- Corner post of a loading trolley that carries a basket of wet parts.
- Datum: axis of the lower side member, at the corner.
- Side members of 30 mm square tube run level from the corner, one at the datum and one 465 mm above it. Their ends are cut at 45°.
- At both levels a cross member of the same size butts against the post's side.
- Load: 1.1 kN down, or 2.1 kN if two posts carry everything. A 200 N push at the top is shared by the four posts.
- Detergent drips on it, and it gets knocked about in a workshop.
- The corners must let no water into the members.
- Four per trolley, 240 a year.

I use the same 30 mm square tube as the members it meets, so that every corner closes flush. The material is mild steel S235, powder coated after welding; the trolley only catches drips, so stainless isn't needed.

A 2 mm wall is ample. The post has 217 mm² of section, so 2.1 kN gives 10 MPa. Its share of the push, 50 N over half the height, adds 50 x 232 / 1,865 = 6 MPa. The basket's rails rest on the upper cross members, 70 mm in from the post's axis, so the load bends the post too, by at most 2,100 x 70 / 1,865 = 79 MPa. That makes 95 MPa in all, against a yield point of 235 MPa.

Both ends are mitred at 45° toward the side members. The post measures 465 mm on its axis, 495 mm on the outer face and 435 mm on the inner one. A mitre leaves no open tube end, so it needs no caps. Only the weld keeps water out, so it must run unbroken round every joint at the corner. The sides stay plain for the cross members.

CAD program (FreeCAD, mm):

```python
"""Trolley leg."""

from math import radians, tan

import FreeCAD as App
import Part
from FreeCAD import Vector

TUBE = 30
SQUARE_TUBE = (TUBE, TUBE, 2)
TROLLEY_Z = (155, 620)


def rounded_bar(w, h, length, radius):
    bar = Part.makeBox(w, h, length, Vector(-w / 2, -h / 2, -length / 2))
    upright = [e for e in bar.Edges if abs(e.tangentAt(e.FirstParameter).z) > 0.9]
    return bar.makeFillet(radius, upright)


def box_tube(w, h, wall, length):
    outer = rounded_bar(w, h, length, 1.5 * wall)
    inner = rounded_bar(w - 2 * wall, h - 2 * wall, length, 0.5 * wall)
    return outer.cut(inner)


length = TROLLEY_Z[1] - TROLLEY_Z[0]
start = 45
end = -45

# side view between the two mitred ends, wider than the tube
start_rise = TUBE * tan(radians(start))
end_rise = TUBE * tan(radians(end))
profile = Part.makePolygon([
    Vector(-TUBE, -TUBE, -start_rise),
    Vector(TUBE, -TUBE, start_rise),
    Vector(TUBE, -TUBE, length + end_rise),
    Vector(-TUBE, -TUBE, length - end_rise),
    Vector(-TUBE, -TUBE, -start_rise),
])
side = Part.Face(profile).extrude(Vector(0, 2 * TUBE, 0))

result = box_tube(*SQUARE_TUBE, 4 * length).common(side)
Part.show(result)
```
